Rear half of a toy robot's right forearm, closed against a front half. Origin: the elbow's centre, on the seam; y runs up the forearm.

- Elbow: a barrel 17 mm across and 18 mm wide, with 5 mm trunnions out to x = ±13.5. A rubber ring on each is squeezed to 1.2 mm against the barrel. The 16 mm stem above it leans 13° toward +x, and lies in the seam plane when the arm is straight.
- The forearm bends 45° forward. Two lugs on the barrel, x = ±4.4 to ±7.4, 7 mm thick, reaching 20 mm from the elbow's centre and in line with the straight forearm, must stop it there.
- Wrist end at y = -63: an 8 mm peg with an 11.4 mm flange from y = -60 to -56.7, and a ring squeezed to 1.2 mm below it. A lug on the flange, 4.4 mm wide, reaches 8.5 mm out and must stop when it points straight back, coming from the -x side.
- Loads: 20 N at the hand, 95 mm from the elbow; 1 N m of twist at the wrist; the toy test of EN 71-1, a 90 N pull at the hand.
- 100,000 a year.

Every joint here is trapped between two shells, so this half is an ABS moulding that parts on the seam, with 1.8 mm walls and all its seats open toward the front half. The raised band at the elbow and the cuff at the wrist are not hollowed behind: the wall is 3.1 mm and about 3.5 mm there, and the cuff sets the cooling time.

Ribs 10.2 mm either side of the middle carry the trunnions in 5.25 mm half bores and squeeze the rings to 1.2 mm. The stem's slot cuts the +x rib back above y = -2, so only the lower third of that ring is squeezed, and the elbow has less friction than two whole rings would give. That misses the brief: in both halves the slot's +x edge must stay at x = 9.9 up to y = 4, the top of the ring, and slope outward only from there. At that height the stem reaches x = 9.1 with the arm straight and 9.7 at 45°, so it still passes. At 45° the elbow's lugs lie against two ribs with sloped edges. The hand's 20 N gives 1.9 N m, or 105 N at 18 mm from the pivot. Each 1.4 mm rib takes half of that over about 5 mm, which is 8 MPa.

At the wrist a 3.6 mm block meets the flange's lug. 1 N m at 7 mm is 143 N on about 8 mm², or 18 MPa.

Of the 90 N pull this half takes 45 N. The wrist's ring lays it on the 1.8 mm floor, 9 mm from the wall: 405 N mm over a 44 mm arc is 17 MPa, against a yield of about 40 MPa for ABS. At the elbow each half bore takes 22.5 N on at least 2.5 x 1.5 mm, or 6 MPa.

Two screws enter from behind through wells at y = -18 and -44. The upper well stands between the elbow's lugs, which swing past on both sides of it.

The model, in CadQuery:

```python
"""Forearm back right."""

import math
import cadquery as cq

WALL = 1.8
WEB = 1.4
DRAFT, RIB_DRAFT, BOSS_DRAFT = 2, 0.6, 0.9  # degrees; the halves meet in a slight ridge
PLAY = 0.1  # between pieces that lie in each other
JOINT_RUN = 0.25
TALL = 45  # past every skin
CLEAR_D, HEAD_ROOM = 2.5, 4.8
POST_D, WELL_D, WELL_FLOOR, SOCKET = 4.6, 7, 2, 1.2  # a post enters a socket in the well of the other half
SQUEEZED = 1.2
LUG_W = 4.4
ELBOW_MOST = 45
FOREARM_L = 63
STEM_D = 16
BARREL_W = 18
TRUNNION_D = 5
ELBOW_LUG_X, ELBOW_LUG_L, ELBOW_LUG_T = (4.4, 7.4), 20, 7  # two stop lugs, which straddle the forearm's upper screw
STEM_WAY = [(-9.9, -12), (9.9, -12), (9.9, 6), (8, 9), (8, 30), (-13.5, 30), (-13.5, 10), (-9.9, -3)]  # the slot in the forearm's top
FOREARM_ROWS = [(-FOREARM_L, -15.5, 15, 15.5), (-59, -17.5, 17, 18), (-49, -21, 21, 22.3), (-36, -21.8, 21.2, 23), (-19, -21, 19.7, 22),
                (-4, -19.3, 17.5, 19.8), (18, -16.5, 15.5, 17)]
FOREARM_TOP = [(-30, 6), (6.5, 7), (11.5, 15), (30, 15)]  # with the elbow guard on the outer side
CUFF_ROWS = [(-60.5, -18.7, 18.2, 19), (-51, -22.4, 22.6, 23.7), (-42.5, -23.3, 23, 24.5)]
CUFF_EDGE = [(-30, -50), (13, -49), (19, -45.5), (30, -44.5)]
BAND_EDGE = [(-30, -21), (-14, -11), (8, -5.5), (13, 1), (19, -3), (30, -4)]
FOREARM_SCREWS, FOREARM_JOINT = [(0, -18), (0, -44)], 2
WRIST_D = 8
WRIST_FLANGE = 11.4
WRIST_LUG_H = 3.2
WRIST_STOP = 3.6


def tan(angle):
    return math.tan(math.radians(angle))


def polar(r, angle, about=(0, 0)):
    return about[0] + r * math.cos(math.radians(angle)), about[1] + r * math.sin(math.radians(angle))


def outward(a, b):
    """The normal on the right of the edge from a to b."""
    length = math.dist(a, b)
    return (b[1] - a[1]) / length, (a[0] - b[0]) / length


def mitre(point, m, n, by_m, by_n):
    """A corner between edges with the normals m and n, once these have moved out by so much."""
    cross = m[0] * n[1] - m[1] * n[0]
    if abs(cross) < 1e-6:
        return point[0] + m[0] * by_m, point[1] + m[1] * by_m
    return point[0] + (by_m * n[1] - by_n * m[1]) / cross, point[1] + (by_n * m[0] - by_m * n[0]) / cross


def outline(corners, grow=0.0, z=0.0):
    """A closed wire through corners (x, y), grown all round."""
    if sum(a[0] * b[1] - a[1] * b[0] for a, b in zip(corners, [*corners[1:], corners[0]])) < 0:
        corners = corners[::-1]
    points = []
    for k, corner in enumerate(corners):
        m, n = outward(corners[k - 1], corner), outward(corner, corners[(k + 1) % len(corners)])
        points.append(cq.Vector(*mitre(corner, m, n, grow, grow), z))
    return cq.Wire.makePolygon(points, close=True)


def pad(corners, z0=-3.0, taper=1.0, true_at=0.0):
    """An outline drawn along Z. It has its size at true_at and narrows by taper; a cutter widens."""
    wires = [outline(corners, -(z - true_at) * tan(taper), z) for z in (z0, TALL)]
    return cq.Workplane(obj=cq.Solid.makeLoft(wires, True))


def sloped(edge, fall, grow=0.0):
    """All that lies above an edge, which sinks by the angle fall as it leaves the seam."""
    corners = [*edge, (edge[-1][0], edge[-1][1] + TALL), (edge[0][0], edge[0][1] + TALL)]
    wires = [outline(corners, grow * math.hypot(1, tan(fall)), z).translate(cq.Vector(0, -z * tan(fall), 0)) for z in (-3, TALL)]
    return cq.Workplane(obj=cq.Solid.makeLoft(wires, True))


def turned(profile, at=(0, 0, 0), axis=(0, 0, 1)):
    """A solid of revolution from its (radius, height) corners."""
    axis = cq.Vector(*axis)
    seam = cq.Vector(0.6, -0.8, 0) if axis.z else cq.Vector(0, 0, -1)
    plane = cq.Plane(at, seam, seam.cross(axis))
    return cq.Workplane(plane).polyline(profile).close().revolve(360, (0, 0, 0), (0, 1, 0))


def rod(d, h0, h1, at=(0, 0, 0), axis=(0, 0, 1), taper=0.0):
    """A round bar, d across at h0, that swells by taper toward h1."""
    return turned([(0, h0), (d / 2, h0), (d / 2 + abs(h1 - h0) * tan(taper), h1), (0, h1)], at, axis)


def resampled(rows):
    """Rows at even steps, on curves that pass through the given ones and never overshoot them."""
    steps = [math.hypot(b[0] - a[0], max(abs(v - u) for u, v in zip(a[1:4], b[1:4]))) for a, b in zip(rows, rows[1:])]
    rates = [[(v - u) / h for u, v in zip(a, b)] for a, b, h in zip(rows, rows[1:], steps)]
    slopes = [rates[0], *([2 * p * q / (p + q) if p * q > 0 else 0 for p, q in zip(a, b)] for a, b in zip(rates, rates[1:])), rates[-1]]
    out, count = [], 2 * len(rows) - 2
    for i in range(count):
        s, k = i * sum(steps) / (count - 1), 0
        while k < len(steps) - 1 and s > steps[k]:
            s, k = s - steps[k], k + 1
        t, h = s / steps[k], steps[k]
        out.append([(1 + 2 * t) * (1 - t) ** 2 * a + t * (1 - t) ** 2 * h * p + t * t * (3 - 2 * t) * b + t * t * (t - 1) * h * q
                    for a, b, p, q in zip(rows[k], rows[k + 1], slopes[k], slopes[k + 1])])
    return out


def arch(low, high, depth, full=0.42):
    """The frame of a half section. full: how far its crown and its flanks run straight."""
    mid, half = (low + high) / 2, (high - low) / 2
    inset = full * depth * tan(DRAFT)
    return [(high, 0), (high - inset, full * depth), (mid + full * half, depth),
            (mid - full * half, depth), (low + inset, full * depth), (low, 0)]


def section(poles):
    """A closed wire: a smooth arch that touches the middle of each inner side of its frame, and the line below it."""
    inner = poles[1:-1]
    points = [poles[0], *((a + b) * 0.5 for a, b in zip(inner, inner[1:])), poles[-1]]
    tangents = [(poles[1] - poles[0]) * 2, *(b - a for a, b in zip(inner, inner[1:])), (poles[-1] - poles[-2]) * 2]
    curve = cq.Edge.makeSpline(points, tangents=tangents, parameters=list(range(len(points))), scale=False)
    return cq.Wire.assembleEdges([curve, cq.Edge.makeLine(points[-1], points[0])])


def body(rows, wall=0.0):
    """Half of a link, lofted through rows (place, low side, high side, depth) and set in by wall."""
    rows = resampled(rows)
    frames = [arch(*row[1:4]) for row in rows]
    wires = []
    for k, (row, frame) in enumerate(zip(rows, frames)):
        before, after = max(k - 1, 0), min(k + 1, len(rows) - 1)
        end = 1 - 2 * (row[0] - rows[0][0]) / (rows[-1][0] - rows[0][0])
        normals, moves = [outward(a, b) for a, b in zip(frame, frame[1:])], []
        for j, n in enumerate(normals):
            slope = sum((frames[after][i][c] - frames[before][i][c]) * n[c] for i in (j, j + 1) for c in (0, 1)) / 2 / (rows[after][0] - rows[before][0])
            moves.append(wall * (slope * end - math.hypot(1, slope)))
        normals, moves = [(0, -1), *normals, (0, -1)], [2, *moves, 2]
        corners = [mitre(p, *normals[j:j + 2], *moves[j:j + 2]) for j, p in enumerate(frame)]
        wires.append(section([cq.Vector(x, row[0] + end * (wall + z * tan(DRAFT / 2)), z) for x, z in corners]))
    return above(cq.Workplane(obj=cq.Solid.makeLoft(wires)), -1 if wall > 0 else 0)


def above(shape, z=0.0):
    return shape.intersect(cq.Workplane("XY", origin=(0, 0, z)).box(200, 200, 2 * TALL, centered=(True, True, False)))


def rib(x0, x1, y0, y1, tip=-2.0):
    return pad([(x0, y0), (x1, y0), (x1, y1), (x0, y1)], tip, taper=-RIB_DRAFT, true_at=max(tip, 0))


X_AXIS, Y_AXIS = (1, 0, 0), (0, 1, 0)

seat, floor = BARREL_W / 2 + SQUEEZED, -FOREARM_L + WALL

skin = (
    body(FOREARM_ROWS)
    .union(body(CUFF_ROWS).intersect(pad([*CUFF_EDGE, (30, -70), (-30, -70)], true_at=10)))
    .union(body(FOREARM_ROWS, -1.3).intersect(pad([*BAND_EDGE, (30, 30), (-30, 30)], true_at=10)))
    .cut(sloped(FOREARM_TOP, DRAFT))
)
room = body(FOREARM_ROWS, WALL).cut(sloped(FOREARM_TOP, DRAFT, WALL))

# seats of the trunnions
room = room.cut(rib(seat, seat + 1.8, -7, 20)).cut(rib(-seat - 2.9, -seat, -7, 20))

# the elbow's lugs stop on these ribs when the arm is bent
lug, reach = ELBOW_LUG_T / 2 + 0.03, ELBOW_LUG_L - 2
low, high = (polar(lug, ELBOW_MOST, polar(h, ELBOW_MOST - 90)) for h in (ELBOW_LUG_L + 1, reach - 4))
bent_lug = (
    cq.Workplane("XY")
    .box(40, 2 * reach, 2 * lug)
    .translate((0, -reach, 0))
    .rotate((0, 0, 0), X_AXIS, -ELBOW_MOST)
)
for s in (1, -1):
    x = s * sum(ELBOW_LUG_X) / 2
    room = room.cut(rib(x - WEB / 2, x + WEB / 2, low[1], high[1], high[0] + 0.5).cut(bent_lug))

stop = -LUG_W / 2 - 0.05  # of the wrist
room = room.cut(rib(stop - WRIST_STOP, stop, floor - 1, floor + SQUEEZED + WRIST_LUG_H, WRIST_FLANGE / 2 + 0.1))

# the wells from which the halves are screwed
tip, well_floor, socket_r = -FOREARM_JOINT - SOCKET, -FOREARM_JOINT + WELL_FLOOR, POST_D / 2 + PLAY
for at in FOREARM_SCREWS:
    room = room.cut(rod(WELL_D + 0.1, tip, TALL, (*at, 0), taper=BOSS_DRAFT))

shell = skin.cut(room)
for at in FOREARM_SCREWS:
    shell = shell.union(rod(WELL_D, tip, 0.5, (*at, 0), taper=BOSS_DRAFT))

# the ways of the stem, the trunnions and the wrist
stem_slot = (
    cq.Workplane("XY")
    .box(40, 32, STEM_D / 2 + 0.3 + 3, centered=(True, False, False))
    .translate((0, -2, -3))
    .intersect(pad(STEM_WAY, taper=RIB_DRAFT, true_at=15))
)
shell = (
    shell.cut(stem_slot)
    .cut(rod(TRUNNION_D + JOINT_RUN, -seat - 3.5, seat + 3.5, axis=X_AXIS))
    .cut(rod(WRIST_D + JOINT_RUN, -FOREARM_L - 1, floor + 1, axis=Y_AXIS))
)

bore = [(0, tip - 1), (socket_r + 0.2, tip - 1), (socket_r, -FOREARM_JOINT), (CLEAR_D / 2, -FOREARM_JOINT), (CLEAR_D / 2, well_floor),
        (HEAD_ROOM / 2, well_floor), (HEAD_ROOM / 2 + (TALL - well_floor) * tan(BOSS_DRAFT), TALL), (0, TALL)]
for at in FOREARM_SCREWS:
    shell = shell.cut(turned(bore, (*at, 0)))

result = shell.rotate((0, 0, 0), Y_AXIS, 180)
```
